- A coloured frame round the front of a rover's right side pod, marking the air intake.
- Datum: rocker pivot axis on the side plate; (out, back, up) in mm.
- The pod is a convex faceted shell. Its front corners are (0,112,-62), (0,92,38), (0,140,104), (30,66,30), (30,112,95), (75,64,30) and (75,98,-62). Its rear corners are (0,238,126), (0,300,93), (0,300,-65), (75,296,37) and (75,298,-71).
- The intake, 8 to 56 out and -52 to 10 up, must stay open.
- The side plate is flat and closes the inboard side.
- It goes on after the pod is finished, and carries no load but knocks.
- Sun, dust, rain; one a year.

The frame must follow seven corners of another part, so its inside is that part's own surface moved out by 0.3 mm for glue, and its outside lies 2.5 mm from the pod. A gap of 0.1 mm would be too little: both parts are sintered, which holds each to about ±0.3 mm, so the frame might bind and leave the glue no room. What still binds at 0.3 mm is sanded off inside, and epoxy paste fills the gap. The frame is sintered in PA12 and dyed orange, which cannot flake off as paint would.

The wall is 2.2 mm. It wraps the pod's front, outer side, top and bottom, and is open inboard and to the rear, so it slides on from ahead and slightly outboard; straight from ahead it would catch on the roof by about 0.3 mm. Its rear edge is a chevron: from 120 mm back at the bottom it runs forward to 92 mm, then back again towards the top.

The intake is cut through with the same outline as in the pod, so the frame takes nothing from the air's way. Glue over the whole overlap holds it, and no screws are needed.

The part in build123d (millimetres):

```python
"""Right pod frame.

The origin is in the rover's middle, on the ground; out is -x, back +y and up +z.
The brief's datum lies at (-120, 0, 362). The corners below are the left pod's, and the frame is mirrored at the end.
"""

from functools import cache
from build123d import *

POD = ((120.2, 112, 300), (120.2, 300, 297), (120.2, 300, 455), (120.2, 238, 488), (120.2, 140, 466), (120.2, 92, 400), (150, 112, 457),
       (195, 64, 392), (195, 296, 399), (195, 298, 291), (195, 98, 300), (150, 66, 392))
POD_SEAM, POD_INTAKE, POD_FRAME_T = ((40, 290), (122, 290), (92, 392), (168, 490), (40, 490)), ((128, 176), (310, 372)), 2.2
GAP = 0.3  # between pod and frame, for glue; sintering holds each to about 0.3 either way
X = Vector(1, 0, 0)


def block(xs, ys, zs, mode=Mode.ADD):
    add(Solid.make_box(*(max(v) - min(v) for v in (xs, ys, zs)), Plane((min(xs), min(ys), min(zs)))), mode=mode)


def outline(points, plane=Plane.XY):
    return plane * Face(Wire.make_polygon(points))


def faceted(points, both_sides=True):
    with BuildPart() as skin:
        ConvexPolyhedron([*points, *((-x, y, z) for x, y, z in points if both_sides)])
    return skin.part


def inset(skin, wall, open_to=()):
    """The room in a faceted skin; it runs out through the facets that face open_to."""
    room = Solid.make_box(2000, 2000, 2000, Plane((-1000, -1000, -1000)))
    for face in skin.faces():
        out = face.normal_at()
        depth = -5 if any(out.dot(way) > 0.999 for way in open_to) else wall
        room = room.split(Plane(face.center() - out * depth, z_dir=out), Keep.BOTTOM)
    return room


def pod_skin(grow=0, open_to=()):
    return inset(faceted(POD, False), -grow, open_to)


def air_intake():
    block(POD_INTAKE[0], (50, 118), POD_INTAKE[1], Mode.SUBTRACT)


@cache
def make_left_pod_frame():
    with BuildPart() as frame:
        add(pod_skin(POD_FRAME_T + GAP) & Solid.extrude(outline(POD_SEAM, Plane.YZ.offset(100)), X * 120))
        add(pod_skin(GAP), mode=Mode.SUBTRACT)
        block((100, POD[0][0]), (0, 200), (280, 500), Mode.SUBTRACT)
        air_intake()
    return frame.part


@cache
def make_right_pod_frame():
    with BuildPart() as frame:
        mirror(make_left_pod_frame(), Plane.YZ)
    return frame.part


result = make_right_pod_frame()
```
